A hollow shaft carries the drive for a robot's wrist bend, with a second shaft turning inside it. Positions are from the wrist centre; minus is to the rear.

- Spur wheel, 36 bore with an 8 mm key: -387 to -371.
- Hollow shaft round it, 41 bore: up to -278.
- Ball bearings: 35 x 62 x 14 from -275, and 35 x 55 x 10 from -72 to -62.
- Seal lip on 35 mm: -257 to -247.
- Mitre gear, splined module 0.8 with 38 teeth: -54 to -36, against a 32 mm bore shim, 1.5 thick.
- Inner shaft: 18 mm, in two drawn-cup needle bearings 18 x 24 x 16, one near each end. An 18 x 24 x 3 seal keeps two oil chambers apart.
- Torque: 42 N m at peak.
- 1,500 a year.

The shaft must leave room for another inside and still fit a 41 mm hole. I turn it from tempered 42CrMo4 tube, 354 mm long, and grind the seats inside and out.

The largest diameter, 39 mm, clears the 41 mm hole by 1 mm all round. It also gives the wheel and the rear ball bearing a shoulder each. From there 35 mm runs forward to a short land that centres the shim, then the spline. Grooves take circlips for the rear bearing and the mitre gear.

The bore is 20 mm, opened to 24 mm at both ends for the needle cups. The rear cup starts 6 mm past the wheel, so the wheel's press fit doesn't squeeze it. The seal follows in the same bore.

The thinnest ring is at the spline's neck, 28.2 mm outside and 24 inside. At 42 N m it sees 20 MPa. Under the wheel's key only 1.7 mm of wall remains, which I accept because the press fit helps to carry the torque.

The model, in CadQuery:

```python
"""A5 tube."""

import math
import cadquery as cq

LEAD = 0.5  # lead-in chamfer
FIT = 0.024  # on a shaft under a keyed hub
K5 = 0.01  # on a shaft under a ball bearing
N6 = 0.018
SPLINE_MODULE, SPLINE_TEETH = 0.8, 38
SPLINE_PLAY = 0.03
PRESSURE_ANGLE = 20  # of gears and splines
RUN_OUT = 8  # the neck that the hob needs behind a spline
B6007_BORE, B6007_W = 35, 14
B6907_BORE = 35
NEEDLE_OD, NEEDLE_W = 24, 16
SEAL_W = 3
SHIM_BORE, SHIM_W = 32, 1.5
SHAFT_CLIP = (33, 1.5)  # groove, t
MITRE_CLIP = (30.3, 1.5)
NECK_X = -340 + 65
GEAR_W = 16
KEY_W, KEY_H, KEY_LENGTH, KEY_SUNK = 8, 7, 14, 4  # DIN 6885 A; sunk: depth of the seat in the shaft
MITRE_FRONT, MITRE_END, MITRE_SHAFT = 36, 54, 33  # lengths from the apex; shaft: where that ends
SHIM_LAND = (SHIM_BORE - 0.1, 1.2)  # diameter, length: centres a large mitre gear's shim at its shoulder
WHEEL_BORE = 36  # pressed on and keyed
TUBE_OD, TUBE_BORE = 39, 20


def polar(r, angle):
    return r * math.cos(math.radians(angle)), r * math.sin(math.radians(angle))


def stepped(start, *steps, inside=False):
    """One side of a turned profile from z = start through steps (diameter, to z), with a lead-in on each outer corner."""
    way = -1 if inside else 1
    points, z, last = [], start, None
    for k, (d, end) in enumerate(steps):
        r, ahead = d / 2, steps[k + 1][0] / 2 if k + 1 < len(steps) else None
        first, second = (LEAD if other is None else max(0, min(LEAD, way * (r - other))) for other in (last, ahead))
        points += [(r - way * first, z), (r, z + first), (r, end - second), (r - way * second, end)]
        z, last = end, r
    return [p for k, p in enumerate(points) if not k or math.dist(p, points[k - 1]) > 1e-6]


def flank(module, teeth, backlash):
    """Points (radius, half the tooth's angle) up an involute flank: root, pitch circle and tip."""
    pitch, pressure = module * teeth / 2, math.radians(PRESSURE_ANGLE)
    base, root = pitch * math.cos(pressure), pitch - 1.25 * module

    def half(r):
        angle = math.acos(min(base / r, 1))
        return math.degrees((math.pi - backlash) / 2 / teeth + math.tan(pressure) - pressure - math.tan(angle) + angle)

    return [(r, half(r)) for r in (root, pitch, pitch + module)]


def spline_gaps(z0, z1):
    """The metal between the teeth of a splined shaft, with a tooth on +x."""
    side = flank(SPLINE_MODULE, SPLINE_TEETH, 2 * SPLINE_PLAY / SPLINE_MODULE)
    root, root_half = side[0]
    outline = cq.Workplane("XY", origin=(0, 0, z0)).moveTo(*polar(root, -root_half))
    for k in range(SPLINE_TEETH):
        a = 360 * k / SPLINE_TEETH
        up, down = ([polar(r, a + way * half) for r, half in side] for way in (-1, 1))
        outline = (
            outline.threePointArc(up[1], up[2])
            .lineTo(*down[2])
            .threePointArc(down[1], down[0])
            .lineTo(*polar(root, a + 360 / SPLINE_TEETH - root_half))
        )
    return outline.close().moveTo(0, 0).circle((SPLINE_TIP + 1) / 2).extrude(z1 - z0)


def clip_groove(clip, z):
    groove, t = clip
    return cq.Workplane("XY", origin=(0, 0, z)).circle(groove).circle(groove / 2).extrude(t + 0.1)


SPLINE_TIP = SPLINE_MODULE * (SPLINE_TEETH + 2)
SPLINE_NECK = round(SPLINE_MODULE * (SPLINE_TEETH - 2.5) - 0.21, 1)  # the diameter of the neck behind the spline
TUBE_ENDS = (-387, -MITRE_SHAFT)
SHOULDER = -(MITRE_END + SHIM_W - SHIM_LAND[1])  # the end of the spline's neck
TUBE_CUPS = (TUBE_ENDS[0] + GEAR_W + 6, TUBE_ENDS[1] - NEEDLE_W - 1)  # the rear needle bearing lies clear of the wheel's press fit
TUBE_SEAL = TUBE_CUPS[0] + NEEDLE_W + 1  # it parts the root housing's oil from the neck's

outside = stepped(
    TUBE_ENDS[0],
    (WHEEL_BORE + FIT, TUBE_ENDS[0] + GEAR_W),
    (TUBE_OD, NECK_X),
    (B6007_BORE + K5, NECK_X + B6007_W + 1),
    (B6907_BORE, SHOULDER - SHIM_LAND[1]),
    (SHIM_LAND[0], SHOULDER),
    (SPLINE_NECK, SHOULDER + RUN_OUT),
    (SPLINE_TIP, TUBE_ENDS[1]),
)
inside = stepped(
    TUBE_ENDS[0],
    (NEEDLE_OD + 0.6, TUBE_CUPS[0] - 1),
    (NEEDLE_OD - N6, TUBE_SEAL + SEAL_W),
    (TUBE_BORE, TUBE_CUPS[1]),
    (NEEDLE_OD - N6, TUBE_ENDS[1]),
    inside=True,
)
tube = cq.Workplane("XZ").polyline(outside + inside[::-1]).close().revolve(360, (0, 0, 0), (0, 1, 0))

key_plane = cq.Plane(
    origin=(WHEEL_BORE / 2 - KEY_SUNK, 0, TUBE_ENDS[0] + GEAR_W / 2),
    xDir=(0, 0, 1),
    normal=(1, 0, 0),
)
key = cq.Workplane(key_plane).slot2D(KEY_LENGTH, KEY_W).extrude(KEY_H)

result = (
    tube.cut(key)
    .cut(spline_gaps(SHOULDER + RUN_OUT, TUBE_ENDS[1]))
    .cut(clip_groove(SHAFT_CLIP, NECK_X + B6007_W))
    .cut(clip_groove(MITRE_CLIP, -MITRE_FRONT))
)
```
